This leg carries one corner of a furniture-style bathroom cabinet, its top 415 mm above a floor that gets mopped; 4,000 of this hand are made a year. Measured from its two outer faces, two rails 30 mm high enter the inner faces at the top, with tenons 10 mm thick, 24 high and up to 33.5 long, centred 16 mm in and mitred together. A shelf bracket for an M6 bolt needs a flat seat, leaning 6 degrees, on one inner face, with the bolt 101 mm up and 19 mm from the adjoining outer face; the shelf's cut-out allows 37 mm at 112 to 130 mm up. Below, a levelling foot with an M6 stud 25 mm long and its nut (7.5 mm barrel, 19 mm flange) take 5 mm of height, and the leg bears up to 1,300 N down and a 100 N knock 20 mm above the floor.

Beech with its grain upright suits both loads. The top is 45 mm square to house the tenons, with 10.9 mm of wood left outside each mortise. The mortises are open at the top, so a router cuts them straight from the face. Below them the knock gives only 36,600 / 15,190 = 2.4 MPa.

Lower down there is wood to spare, so the leg can taper for looks. The outer faces draw in by about 6 mm and sweep out again to 2 mm beyond the top at the foot. The inner faces lean in at 6 degrees and are flat below about 138 mm, where the bracket sits. Both planes use one outline.

The foot ends 25 mm wide, which holds the 19 mm flange. At 1,300 N the flange presses on 239 mm² with 5.4 MPa, along the grain. The bolt gets an 8.5 mm hole, 21 mm deep, for a threaded insert. The long edges are sanded to 0.8 mm by hand, which costs some labour.

The part in FreeCAD (millimetres):

```python
"""Left leg."""

from math import cos, radians, sin, tan

import FreeCAD as App
import Part
from FreeCAD import Vector

BASE_H = 415
BOARD = 18
LEG = 45
LEG_EASE = 0.8
KNEE_Z, KNEE_R, WAIST, WAIST_Z, WAIST_R, TOE = 322, 150, 9, 205, 1200, -2
SHIN_Z, SHIN_R, SHIN_LEAN = 216, 1500, 6
GLIDE_H = 4
STUD_L = 25
NUT_D = 7.5
NUT_T = 1
FOOT_Z = GLIDE_H + NUT_T
APRON_INSET = 1
APRON_T, TENON_T, TENON_H, MORTISE_W = 20, 10, 24, 10.2  # barefaced tenons that meet in a mitre inside the leg
APRON_IN = APRON_INSET + APRON_T
MORTISE_AT = APRON_IN - TENON_T / 2
MORTISE_D = LEG - MORTISE_AT + MORTISE_W / 2
SHELF_Z = 130
BOLT_DROP = 11
BRACKET_AT = 19
INSERT_L = 20
INSERT_PILOT = 8.5
BRACKET_Z = SHELF_Z - BOARD
X, Y, Z = Vector(1, 0, 0), Vector(0, 1, 0), Vector(0, 0, 1)


def shin(z):
    """Where the leg's leaning inner face lies at this height."""
    return LEG - (SHIN_Z - z) * tan(radians(SHIN_LEAN))


FOOT_MIDDLE = (TOE + shin(FOOT_Z)) / 2


def round_corner(before, corner, after, radius):
    """Start, middle and end of the arc that rounds a corner."""
    back = (before - corner).normalize()
    ahead = (after - corner).normalize()
    half_angle = back.getAngle(ahead) / 2
    bisector = (back + ahead).normalize()
    length = radius / tan(half_angle)
    depth = radius / sin(half_angle) - radius
    return corner + back * length, corner + bisector * depth, corner + ahead * length


def leg_outline():
    top_out, knee, waist, toe, heel, calf, top_in = [
        Vector(x, 0, z)
        for x, z in [(0, BASE_H), (0, KNEE_Z), (WAIST, WAIST_Z), (TOE, FOOT_Z), (shin(FOOT_Z), FOOT_Z), (LEG, SHIN_Z), (LEG, BASE_H)]
    ]
    knee_arc = round_corner(top_out, knee, waist, KNEE_R)
    waist_arc = round_corner(knee, waist, toe, WAIST_R)
    shin_arc = round_corner(heel, calf, top_in, SHIN_R)
    curves = [
        Part.LineSegment(top_out, knee_arc[0]),
        Part.Arc(*knee_arc),
        Part.LineSegment(knee_arc[2], waist_arc[0]),
        Part.Arc(*waist_arc),
        Part.LineSegment(waist_arc[2], toe),
        Part.LineSegment(toe, heel),
        Part.LineSegment(heel, shin_arc[0]),
        Part.Arc(*shin_arc),
        Part.LineSegment(shin_arc[2], top_in),
        Part.LineSegment(top_in, top_out),
    ]
    return Part.Face(Part.Wire([curve.toShape() for curve in curves]))


front = leg_outline().translated(Y * (-2 * LEG)).extrude(Y * (4 * LEG))
side = front.rotated(Vector(0, 0, 0), Z, 90)
part = front.common(side)
part = part.makeFillet(LEG_EASE, [e for e in part.Edges if e.BoundBox.ZLength > 1])  # eased by hand sanding before the paint

# mortises, open at the top
for origin, across, normal in [
    (Vector(MORTISE_AT, LEG, BASE_H), X, Y),
    (Vector(LEG, MORTISE_AT, BASE_H), Y, X),
]:
    half = across * (MORTISE_W / 2)
    top = origin + Z * TENON_H
    bottom = origin - Z * TENON_H
    slot = [
        Part.LineSegment(top - half, bottom - half),
        Part.Arc(bottom - half, bottom - Z * (MORTISE_W / 2), bottom + half),
        Part.LineSegment(bottom + half, top + half),
        Part.Arc(top + half, top + Z * (MORTISE_W / 2), top - half),
    ]
    mortise = Part.Face(Part.Wire([curve.toShape() for curve in slot])).extrude(normal * -MORTISE_D)
    part = part.cut(mortise)

lean = radians(SHIN_LEAN)
down_shin = Vector(-sin(lean), 0, -cos(lean))
into_shin = Vector(-cos(lean), 0, sin(lean))
insert_hole = Part.makeCylinder(
    INSERT_PILOT / 2,
    INSERT_L + 1,
    Vector(shin(BRACKET_Z), BRACKET_AT, BRACKET_Z) + down_shin * BOLT_DROP,
    into_shin,
)
glide_hole = Part.makeCylinder(NUT_D / 2, STUD_L + 1, Vector(FOOT_MIDDLE, FOOT_MIDDLE, FOOT_Z))

result = part.cut(insert_hole).cut(glide_hole).removeSplitter()
Part.show(result)
```
